- Wall between two columns of drive trays, three rows high, in a server's cage.
- Datum: sheet's middle (x), cage's front edge (distance back), deck's face (h).
- Deck at h 0, open for M3 screws at x 5.5, 28 and 138 back.
- Cage roof: inner face at h 86.7. Pockets 1.0 deep, 49.5 and 25 long, centred 81.5 and 147.3 back; 3.1 holes at x 5.5, 78, 142 and 151.5 back.
- Trays: middles at h 16.9, 44.9 and 72.9; flanks 0.75 from x 0 on both sides. Wall edges 5.5 deckward of each middle, floor 13.55 the other way. The divider guides both.
- Circuit boards: front faces 167.5 back, M3 at x 5.5, 6.5 roofward of each middle.
- Tray levers, right side: a tooth 6.4 high, from 5.0 deckward to 1.4 roofward of each middle, pulls forward 3.85 back with 25 N; a heel 10 high, centred on the middle, pushes rearward 1.0 back.
- Tray stops, left side: two ears 1.6 high, centred 12.7 either way of each middle, stop on the wall's front edge and reach to x 0.2.
- Three per case: 9,000 a year.

One sheet has to guide trays on both faces, hold the boards and anchor the levers. I make it from 1.0 mm galvanised steel in a progressive die, which 9,000 a year with this many forms justifies.

The guides are bridges pressed out of the sheet, 14 long and 1.8 high, three per row on each face. They pass 0.25 from a tray's wall edge and 0.2 from the next tray's floor. Those on one face are set 17 mm along from those on the other, so the two never need the same metal.

An 11 mm foot takes the deck screws. Two tabs lie in the roof's pockets, each with a countersunk rivet, and a small pressed peg locates them. Three rear tabs have tapped collars for the boards.

Each lever gets a slot 8 x 11 and a notch 1 deep in the front edge. Between them stands a strip 2.65 wide. As a beam 11 long under 25 N it sees 25 × 11 / 8 / 1.17 = 29 MPa.

CAD program (CadQuery, mm):

```python
"""Divider. y runs forward, with the cage's front edge at y = 498; the deck's face (h 0) is at z = 172."""

import cadquery as cq

FRONT = 501.5
THIN = 1.0
DECK = 172  # face of the deck toward the drive chamber
ROW = 28
CAGE_TOP = 259.7
CAGE_FRONT = FRONT - 3.5
BOARD_Y = 330.5
ROWS = [CAGE_TOP - 14.8 - ROW * i for i in range(3)]
INSET = 5.5  # screws and rivets from the middle of their cage wall
TABS, TAB_RIVETS, TAB_PEG = [(416.5, 49), (350.7, 24.5)], (420, 346.5), 356
FOOT_SCREWS, BOARD_SCREW_Z = (360, 470), 6.5
GUIDE_Y, GUIDE_Z, GUIDE_W = [y + d for y in (356, 412.5, 469) for d in (-8.5, 8.5)], -5.75, (8.5, 8.5, 6.5)
PIVOT = (-46.5, -7.5)
TOOTH = (7.5, 0.15, -1.15)
HEEL_Y = -4.5  # floor of the notch in the bay's wall, on which the lever pries
CHANNEL = 5.2
M3 = dict(tap=3, h=1.1)
SINK_CAGE = dict(d=5.5, hole=3.1, cone=120)
GUIDE = dict(l=14, h=1.8)


def fold(plane, length, end, leg, reach):
    """Bent sheet: a wall on x = 0 from `end` to a leg whose middle is at `leg`, out to x = `reach`."""
    t = THIN if end > leg else -THIN
    outer, inner = leg - t / 2, leg + t / 2
    return (
        plane.moveTo(reach, outer)
        .lineTo(1.5 * THIN, outer)
        .tangentArcPoint((-THIN / 2, outer + 2 * t), relative=False)
        .lineTo(-THIN / 2, end)
        .lineTo(THIN / 2, end)
        .lineTo(THIN / 2, inner + t)
        .tangentArcPoint((1.5 * THIN, inner), relative=False)
        .lineTo(reach, inner)
        .close()
        .extrude(length)
    )


def windows(l, w, points):
    """Cutters through the wall."""
    return cq.Workplane("YZ").pushPoints(points).rect(l, w).extrude(2.5, both=True)


def tapped(body, plane, points):
    """Extruded M3 threads that stand on the sheet's face `plane`."""
    collars = plane.pushPoints(points).circle((M3["tap"] + THIN) / 2).extrude(M3["h"])
    bores = plane.pushPoints(points).circle(M3["tap"] / 2).extrude(2 * THIN, both=True)
    return body.union(collars).cut(bores)


top, foot = CAGE_TOP - THIN / 2, DECK + THIN / 2

# Wall and foot
body = fold(cq.Workplane("XZ", origin=(0, CAGE_FRONT, 0)), CAGE_FRONT - BOARD_Y - 3.5, top - 0.6, foot, 11)

# Top tabs
for y, length in TABS:
    body = body.cut(windows(length + 2, 4, [(y, top - 0.2)]))
    plane = cq.Workplane("XZ", origin=(0, y + length / 2 - 0.7, 0))
    body = body.union(fold(plane, length - 1.4, top - 4, top, 9.7))

# Latch slots
body = body.cut(windows(8, 2 * CHANNEL + 0.6, [(FRONT + PIVOT[1] + TOOTH[1] + 0.2 - 4, z) for z in ROWS]))
body = body.cut(windows(4, 2 * CHANNEL + 0.6, [(FRONT + HEEL_Y + 2, z) for z in ROWS]))

# Backplane tabs
tab = BOARD_Y + THIN / 2
for z in ROWS:
    plane = cq.Workplane("XY", origin=(0, 0, z + BOARD_SCREW_Z - 4.5))
    body = body.union(fold(plane, 4.5 + 3.8, tab + 4, tab, 10))

# Screw threads in the backplane tabs and the foot
body = tapped(
    body, cq.Workplane("ZX", origin=(0, BOARD_Y + THIN, 0)), [(z + BOARD_SCREW_Z, INSET) for z in ROWS]
)
body = tapped(body, cq.Workplane("XY", origin=(0, 0, DECK + THIN)), [(INSET, y) for y in FOOT_SCREWS])

# Guides, bridges that stand out on both sides of the wall
l, h = GUIDE["l"], GUIDE["h"]
for s in (-1, 1):
    for z, w in zip(ROWS, GUIDE_W):
        for y in GUIDE_Y[s > 0::2]:
            bridge = (
                cq.Workplane("XY", origin=(s * THIN / 2, y, z + GUIDE_Z - w))
                .polyline([(0, -l / 2), (s * h, -l / 2 + h), (s * h, l / 2 - h), (0, l / 2)])
                .close()
                .extrude(w)
            )
            body = body.union(bridge).cut(bridge.translate((-s * THIN, 0, 0)))

# Rivet holes, sunk from below
body = (
    body.copyWorkplane(cq.Workplane("YX", origin=(0, 0, CAGE_TOP - THIN)))
    .pushPoints([(y, INSET) for y in TAB_RIVETS])
    .cskHole(SINK_CAGE["hole"], SINK_CAGE["d"], SINK_CAGE["cone"])
)

# Half-sheared peg
peg = cq.Workplane("XY", origin=(INSET, TAB_PEG, CAGE_TOP)).circle(2.9 / 2).extrude(0.6)
result = body.union(peg).cut(peg.translate((0, 0, -THIN)))
```
